Rain must not enter a drone's electronics bay round its screwed-down roof hatch. This seal lies between hatch and ledge.

- Hatch outline, from its centre in mm: corners (±78, ±45) and (±47, ±96), rounded 5.
- The ledge runs 5 inward from that outline and widens to 11 mm round lugs at the screws.
- Screws at (±55, ±66), (0, ±87.5) and (±69.5, 0), each in a boss 6.5 in diameter that stands 0.7 above the ledge.
- The hatch bears on the bosses, so the closed gap is 0.7.
- M2 screws give little force; the hatch is thin and must not bow.
- The hatch comes off for service, and the seal stays on the ledge.
- 150 a year.

Small screws and a thin hatch call for a soft seal, so I use self-adhesive closed-cell EPDM foam, cut flat by laser with no tool to buy. Open-cell foam is as soft, but at this squeeze rain would soak through it. It is 1 mm thick and closes to the 0.7 mm that the bosses set, a squeeze of 30%. The screws can't crush it further.

The outer edge follows the hatch. Between the screws the band is 4 mm wide on a 5 mm ledge, so its inner edge stays 1 mm back from the opening and doesn't hang into it. At each screw it widens with the lug and passes right round the boss through a 6.7 mm hole. That 0.1 mm of clearance all round locates the ring while it is being stuck down. One closed piece leaves no joint to leak.

CAD program (CadQuery, mm):

```python
"""Hatch gasket."""

import math
import cadquery as cq


def mirrored(*quarter):
    """A quarter's points, repeated anticlockwise in all four quarters."""
    half = [*quarter, *((-x, y) for x, y in reversed(quarter))]
    return [*half, *((-x, -y) for x, y in half)]


HATCH_PLAN = mirrored((78, 45), (47, 96))
HATCH_CORNER_R = 5
HATCH_SCREWS = [(55, 66), (0, 87.5), (-55, 66), (-69.5, 0), (-55, -66), (0, -87.5), (55, -66), (69.5, 0)]  # one at each side of the hatch
LEDGE_W = 5
HATCH_LUG_D = 11
HATCH_BOSS_D = 6.5
GASKET_T = 1
PLATE_CORNER_R = 3

HATCH_LUGS = [
    cq.Plane(origin=(x, y, 0), xDir=(b[1] - a[1], a[0] - b[0], 0), normal=(0, 0, 1))
    for (x, y), a, b in zip(HATCH_SCREWS, HATCH_PLAN, [*HATCH_PLAN[1:], HATCH_PLAN[0]])
]  # x points at the hatch's edge


def hatchway(ledge, height):
    """The opening inside a ledge of that width, which runs out into a broad lug round each screw."""
    opening = cq.Workplane("XY").polyline(HATCH_PLAN).close().offset2D(-ledge).extrude(height)
    r = HATCH_LUG_D / 2
    for plane in HATCH_LUGS:
        lug = (
            cq.Workplane(plane)
            .moveTo(HATCH_LUG_D, r)
            .lineTo(0, r)
            .threePointArc((-r, 0), (0, -r))
            .lineTo(HATCH_LUG_D, -r)
            .close()
            .extrude(height)
        )
        opening = opening.cut(lug)
    return (
        opening.edges("|Z")
        .filter(lambda e: min(math.dist((e.Center().x, e.Center().y), p) for p in HATCH_SCREWS) > r + 0.1)
        .fillet(PLATE_CORNER_R)
    )


gasket = (
    cq.Workplane("XY")
    .polyline(HATCH_PLAN)
    .close()
    .extrude(GASKET_T)
    .edges("|Z")
    .fillet(HATCH_CORNER_R)
    .cut(hatchway(LEDGE_W - 1, GASKET_T))
    .faces(">Z")
    .workplane(origin=(0, 0, GASKET_T))
    .pushPoints(HATCH_SCREWS)
    .hole(HATCH_BOSS_D + 0.2)
)

result = gasket
```
